A bought M6 x 16 flange bolt holds the crank of a kitchen grinder on its shaft. It needs a head that wet, greasy fingers can turn.

- Bolt: hexagon 10 mm across flats, 6.6 mm high over all; flange 14.2 mm across and 1.1 mm thick. Datum: the flange's underside.
- The flange bears on a raised metal seat, 11.5 mm across. Round it the crank's hub, 22 mm across, lies 1.2 mm below the datum.
- The head must not be squeezed between bolt and hub, or the screw would work loose.
- Torque: 1 N m, both ways.
- Bolt and head must never part.
- Undone at every wash, in hot water and detergent.
- 100,000 a year, cheap.

Polypropylene stands detergent and is cheap to mould straight over the bolt, so there is nothing to assemble. The hexagon carries the torque, and a lip 0.8 mm thick under the flange's rim keeps the bolt from pulling out.

That lip stays outside the raised seat and ends 0.4 mm above the hub, so only metal is clamped. The fingers hold a wing about 20 mm wide and 4.4 mm thick, which rises to 18 mm. Finger pads press on it some 14 mm apart, not at its very edges, so 1 N m takes a pair of pushes of about 70 N: a firm twist, and a hard one for weak hands. A domed flange, 25 mm across, ties the wing to the material round the bolt.

A ring groove 4 mm deep, cored from below, thins the flange where it would be thickest and might sink. The wing's sides taper by 1.5° to leave the mould.

CAD program (CadQuery, mm):

```python
"""Thumb screw. A wing on a domed flange, cored from below and moulded over the bolt's head, with a lip under its rim.

Z = 0 is the underside of the lip, 0.8 mm below the datum, which is the underside of the bolt's flange.
"""

import math

import cadquery as cq

SCREW_D = 6
THUMB_D = 25
THUMB_RIM = 5.5
THUMB_DOME = 9
THUMB_H = 18.5
WING_T = 4.4
CORING_R, CORING_DEPTH = (8.5, 10.6), 4
BOLT_L, BOLT_AF, BOLT_HEAD_H, BOLT_FLANGE_D, BOLT_FLANGE_T = 16, 10, 6.6, 14.2, 1.1  # DIN 6921 M6 x 16, plain under its flange
SEAT_D = 11.5
BOLT_SUNK = 0.8


def outline(*corners):
    """A polygon through corners (u, v), or (u, v, radius) where they are rounded."""
    points = [corner[:2] for corner in corners]
    sketch = cq.Sketch().polygon(points + points[:1])
    for u, v, radius in (corner for corner in corners if len(corner) == 3):
        sketch = sketch.reset().vertices(cq.selectors.NearestToPointSelector((u, v, 0))).fillet(radius)
    return sketch.reset()


def turned(*corners):
    """A solid of revolution about Z from its half section: corners (r, z)."""
    return cq.Workplane("XZ").placeSketch(outline(*corners)).revolve(360, (0, 0, 0), (0, 1, 0))


def make_bolt():
    r, flange = SCREW_D / 2, BOLT_FLANGE_D / 2
    return (
        cq.Workplane("XY")
        .polygon(6, BOLT_AF / math.cos(math.pi / 6))
        .extrude(BOLT_HEAD_H)
        .union(turned((0, -BOLT_L), (r - 0.6, -BOLT_L), (r, 0.6 - BOLT_L), (r, 0), (flange, 0), (flange, BOLT_FLANGE_T), (0, BOLT_HEAD_H / 2)))
    )


r, (inner, outer) = THUMB_D / 2, CORING_R

# The wing, rounded along both sides
profile = (
    cq.Workplane("YZ")
    .placeSketch(outline((2 - r, 0), (r - 2, 0), (r - 3, THUMB_H - 1, 4), (0, THUMB_H, 30), (3 - r, THUMB_H - 1, 4)))
    .extrude(WING_T, both=True)
)
wing = (
    cq.Workplane("XY", origin=(0, 0, THUMB_RIM - 1))
    .rect(WING_T, THUMB_D)
    .extrude(THUMB_H, taper=1.5)
    .intersect(profile)
    .edges()
    .filter(lambda edge: abs(edge.Center().x) > WING_T / 3 and edge.Center().z > THUMB_RIM)
    .fillet(1.2)
)

# The domed flange, blended into the foot of the wing
head = (
    wing.union(turned((0, 0), (r, 0), (r - 0.2, THUMB_RIM, 0.8), (r / 3, THUMB_DOME, 8), (0, THUMB_DOME)))
    .edges()
    .filter(
        lambda edge: WING_T / 3 < abs(edge.Center().x) < WING_T / 2
        and THUMB_RIM < edge.Center().z < THUMB_DOME + 0.1
    )
    .fillet(0.8)
)

# The coring, the bolt's head and the opening inside the lip
result = (
    head.cut(turned((inner, 0), (outer, 0), (outer - 0.2, CORING_DEPTH, 0.8), (inner + 0.2, CORING_DEPTH, 0.8)))
    .cut(make_bolt().translate((0, 0, BOLT_SUNK)))
    .cut(cq.Workplane("XY").circle(SEAT_D / 2 + 0.4).extrude(BOLT_SUNK))
)
```
